This piece turns the corner between a robot's elbow joint and its forearm, whose axes cross at right angles at the datum, and carries the joint's peak of 204 N m; 300 are needed a year, for workshops with dust and splashes. On the joint's axis, z, it takes a 106 mm spigot, 13.5 mm long, whose shoulder lies at 56.5 mm, with 24 radial M3 countersunk screws at 52 mm and a 3 mm dowel on the +y side; on the forearm's axis, x, it takes a 75 mm spigot, 12.5 mm long, bonded in for good with retaining compound, with its shoulder at 74 mm, 16 such screws at 69.5 mm and a dowel on the −y side. Rubber bands cover both rows on seats of 114 and 83 mm, from 48 and 65.5 mm outward, flush with bodies of 118 and 86 mm, and three 1.8 mm wires with their plugs pass through.

A hollow bend with two different mouths suits a casting, and 300 a year suits sand: A356 round a single core, with only the collars milled and drilled.

Five round sections fan out from the inner corner of the bend and shrink from 118 to 86 mm, which gives a smooth outside. The cast wall is 8 and 7.5 mm at the roots of the collars, where boring for the spigots leaves 6 and 5.5 mm, and it thins to 5 mm in the middle.

The small collar is the weakest place. Its plain ring, 83 by 75 mm, sees 204,000 × 41.5 / 776,000 = 11 MPa, and about half as much again across the screw holes, which is low for this alloy. The compound in its bore bears the moment, at 204,000 / (π × 37.5² × 11.5) = 4 MPa. The screws only back it up: alone, the outermost would each have to hold 4 × 204,000 / (16 × 75) = 680 N, and an M3 grips by friction with less than 500 N.

The bores run 0.5 mm deeper than the spigots, so the shoulders seat first. A notch in each collar takes its dowel, and the joint closes one way only.

The part in CadQuery (millimetres):

```python
"""Elbow."""

import math
import cadquery as cq


class Sizes:
    """A named set of sizes."""


ELBOW_OFFSET = 124  # upper arm to forearm, sideways
GAP = 0.5  # running gap between a housing and the next collar
LEAD, BREAK = 0.5, 0.3  # lead-in chamfer, broken edge
CLEAR = {2: 2.4, 2.5: 2.9, 3: 3.4, 4: 4.5, 5: 5.5}
SUNK_HEAD = 2.24
SINK = 0.25
DOWEL = 3
NOTCH_PLAY = 0.03


class C118(Sizes):
    outer, band, skin, bore = 118, 9, 2, 106
    screw, count, row, key = 3, 24, 4, 90


class C86(Sizes):
    outer, band, skin, bore = 86, 9, 1.5, 75
    screw, count, row, key = 3, 16, 4, 90


for c in (C118, C86):
    c.collar_d, c.collar = c.outer - 2 * c.skin, c.band - GAP
    c.notch = c.collar - c.row + DOWEL / 2 + GAP


class J25(Sizes):
    end, stock, out_spigot = 67, 2, 13.5


class J17(Sizes):
    port_spigot = 12.5


ELBOW_PORT, ELBOW_WALL, ELBOW_SECTIONS = 65.5, 5, 5
ELBOW_ROOT = ELBOW_OFFSET - J25.end - C118.band


def side_port(distance):
    """A coupling that looks along +x, its own x along +z."""
    return cq.Location(cq.Plane(origin=(distance, 0, 0), xDir=(0, 0, 1), normal=(1, 0, 0)))


def countersunk_hole(c):
    """A screw hole along x, its mouth at the origin."""
    mouth, clear, wall = SUNK_HEAD * c.screw + 2 * SINK, CLEAR[c.screw], (c.collar_d - c.bore) / 2
    return (
        cq.Workplane("XY")
        .polyline([(1, 0), (1, mouth / 2 + 1), ((clear - mouth) / 2, clear / 2), (-wall - 1, clear / 2), (-wall - 1, 0)])
        .close()
        .revolve(360, (0, 0, 0), (1, 0, 0))
        .val()
    )


def collar_holes(c, at):
    """Countersunk holes, and the notch for the dowel."""
    hole = countersunk_hole(c)
    holes = (
        cq.Workplane("XY", origin=(0, 0, c.row))
        .polarArray(c.collar_d / 2, 180 / c.count, 360, c.count)
        .eachpoint(lambda place: hole.moved(place), True)
    )
    notch = (
        cq.Workplane("XY")
        .box((c.outer - c.bore) / 2 + 1, DOWEL + NOTCH_PLAY, c.notch, centered=(False, True, False))
        .translate((c.bore / 2 - 1, 0, c.collar - c.notch))
        .rotate((0, 0, 0), (0, 0, 1), c.key)
    )
    return cq.Workplane("XY").newObject([s.moved(at) for s in holes.vals() + notch.vals()])


def collar(c, at):
    body = (
        cq.Workplane("XY", origin=(0, 0, -1))
        .circle(c.collar_d / 2)
        .extrude(c.collar + 1)
        .faces(">Z")
        .edges()
        .chamfer(BREAK)
    )
    return cq.Workplane(obj=body.val().moved(at))


def collar_bore(c, spigot, at):
    deep = c.collar - spigot - GAP
    bore = (
        cq.Workplane("XZ")
        .polyline([(0, deep), (c.bore / 2, deep), (c.bore / 2, c.collar - LEAD), (c.bore / 2 + LEAD, c.collar), (0, c.collar)])
        .close()
        .revolve(360, (0, 0, 0), (0, 1, 0))
    )
    return cq.Workplane(obj=bore.val().moved(at))


ELBOW_IN, ELBOW_OUT = cq.Location((0, 0, ELBOW_ROOT)), side_port(ELBOW_PORT)


def elbow_rows():
    """(plane, outer, inner diameter) of round sections that fan out from the inner corner of the bend."""
    rows = []
    for n in range(ELBOW_SECTIONS):
        part = n / (ELBOW_SECTIONS - 1)
        sin, cos = math.sin(part * math.pi / 2), math.cos(part * math.pi / 2)
        outer, bore = C118.outer + (C86.outer - C118.outer) * part, C118.bore + (C86.bore - C118.bore) * part - 2 * J25.stock
        away = ELBOW_PORT + (ELBOW_ROOT - ELBOW_PORT) * part
        plane = cq.Plane(
            origin=(ELBOW_PORT - away * cos, 0, ELBOW_ROOT - away * sin), xDir=(cos, 0, sin), normal=(sin, 0, -cos)
        )
        rows.append((plane, outer, bore + (outer - 2 * ELBOW_WALL - bore) * 2 * sin * cos))
    return rows


def elbow_loft(inside):
    wires = [
        cq.Workplane(plane).circle((inner if inside else outer) / 2).val()
        for plane, outer, inner in elbow_rows()
    ]
    return cq.Workplane(obj=cq.Solid.makeLoft(wires))


def make_elbow():
    return (
        elbow_loft(False)
        .union(collar(C118, ELBOW_IN))
        .union(collar(C86, ELBOW_OUT))
        .cut(collar_bore(C118, J25.out_spigot, ELBOW_IN))
        .cut(collar_bore(C86, J17.port_spigot, ELBOW_OUT))
        .cut(elbow_loft(True))
        .cut(collar_holes(C118, ELBOW_IN))
        .cut(collar_holes(C86, ELBOW_OUT))
    )


result = make_elbow()
```
